Each jaw of a long-stroke gripper needs a carrier that joins its guide carriages, its drive and the customer's tooling. x runs along the stroke from the jaw's middle, y across it from the rail.

- Above: two carriages centred at x = ±41.25, each in a cover 58.5 mm long and 36 mm wide, out of which its inner end stands 3.75 mm, to x = ±8.25, and each with six M4 threads at ±14 in x and at 0 and ±13 in y.
- Drive: a steel foot, 15.5 mm in x and 16.2 mm in y, its corners rounded to 2.5 mm, centred at (0, −9.3). It reaches 1.5 mm below the carriages' faces and has four M3 threads at x = ±3.5, y = −14.4 and −4.2.
- Below: tooling with M4 screws at x = ±12.25 and ±36.75, y = ±8.25, and 7 mm centring sleeves, 4 mm long, at two opposite corners.
- The other jaw's rail runs 44 mm away, with the same room.
- Loads: 1,120 N along x, 137 mm below the tooling face and at y = 22, midway to the other rail; 2,200 N straight down.
- 800 a year; the gripper should be light.

A flat plate does all of this, so I mill it from 6061-T6 flat bar in two set-ups and anodise it.

It is 141 mm long, to cover both carriages, and 37 mm wide, which leaves 7 mm to its neighbour on the next rail. The thickness of 8 mm is set by the screws. Carriage screws are sunk 4.3 mm, so their heads lie below the tooling face and 3.7 mm of metal remains under them. The tooling's M4 threads run right through.

The foot sits in a notch 1.5 mm deep with 0.03 mm of play along the stroke. If the screws' friction were lost, the flank would carry 1,120 / (11.2 × 1.5) = 67 MPa, which aluminium stands. The notch is open to the front, and its back wall places the foot across. The outer pair of M3 counterbores comes within 1.1 mm of the front edge, and their chamfered mouths just break it. Two sleeve seats, 2.1 mm deep, make tooling repeatable.

The model, in build123d:

```python
"""Base jaw."""

from build123d import *

TRACK = 22  # middle of the gripper to each rail
CLEAR = {2: 2.4, 3: 3.4, 4: 4.5, 5: 5.5}
COUNTERBORE = {3: 6, 4: 8, 5: 9.5}
LEAD = 0.3  # lead-in of the sleeves' seats
RECESS_Y = 34
DRIVE_PLAY = 0.03  # along the stroke: foot in notch
BAR_W = 10.8
BAR_Y = TRACK - RECESS_Y
POST_L, POST_R, POST_IN = 15.5, 2.5, 1.5
FOOT_W = 16.2
FOOT_Y = BAR_Y + (FOOT_W - BAR_W) / 2
POST_SCREWS = [(x, y) for x in (-3.5, 3.5) for y in (-14.4, -4.2)]
CARRIAGE_X = 41.25
CARRIAGE_SCREWS = [(x, y) for x in (-14, 14) for y in (-13, 0, 13)]
JAW_L, JAW_W, JAW_T, JAW_SINK, POST_SINK, POST_CHAMFER = 141, 37, 8, 4.3, 3.3, 1.4
JAW_HOLES = [((k - 1.5) * 24.5, y) for k in range(4) for y in (-8.25, 8.25)]
JAW_SLEEVE = 7
JAW_SLEEVE_IN = 2.1
JAW_SLEEVES = [JAW_HOLES[0], JAW_HOLES[-1]]
JAW_SCREWS = [(side * CARRIAGE_X + x, y) for side in (-1, 1) for x, y in CARRIAGE_SCREWS]
DOWN = (0, 0, -1)
BELOW, ABOVE = (Align.CENTER, Align.CENTER, Align.MAX), (Align.CENTER, Align.CENTER, Align.MIN)


def facing(out, point):
    """A place on a face that looks that way."""
    return Plane(point, z_dir=out).location


def on_face(out, *points):
    return Locations(*[facing(out, point) for point in points])


def bore(d, deep, lead=0):
    """A flat-bottomed hole at each place, with its lead-in."""
    Cylinder(d / 2, deep, align=BELOW, mode=Mode.SUBTRACT)
    if lead:
        Cone(d / 2, d / 2 + lead, lead, align=BELOW, mode=Mode.SUBTRACT)


def counterbored(m, sink, through):
    bore(COUNTERBORE[m], sink)
    bore(CLEAR[m], through)


with BuildPart() as jaw:
    Box(JAW_L, JAW_W, JAW_T, align=ABOVE)
    with BuildSketch(Plane.XY.offset(JAW_T)):  # the foot's notch, open to the front; its back wall sets the foot across
        with Locations((0, FOOT_Y + FOOT_W / 2)):
            RectangleRounded(POST_L + DRIVE_PLAY, JAW_W, POST_R, align=(Align.CENTER, Align.MAX))
    extrude(amount=-POST_IN, mode=Mode.SUBTRACT)
    with on_face(DOWN, *[(x, y, 0) for x, y in JAW_SCREWS]):
        counterbored(4, JAW_SINK, JAW_T)
    with on_face(DOWN, *[(x, y, 0) for x, y in POST_SCREWS]):
        counterbored(3, POST_SINK, JAW_T)
    with on_face(DOWN, *[(x, y, 0) for x, y in POST_SCREWS if y < BAR_Y]):  # the outer pair's mouths nick the front edge
        bore(COUNTERBORE[3], POST_SINK, lead=POST_CHAMFER)
    with on_face(DOWN, *[(x, y, 0) for x, y in JAW_HOLES]):
        bore(4, JAW_T)
    with on_face(DOWN, *[(x, y, 0) for x, y in JAW_SLEEVES]):
        bore(JAW_SLEEVE, JAW_SLEEVE_IN, lead=LEAD)

result = jaw.part
```
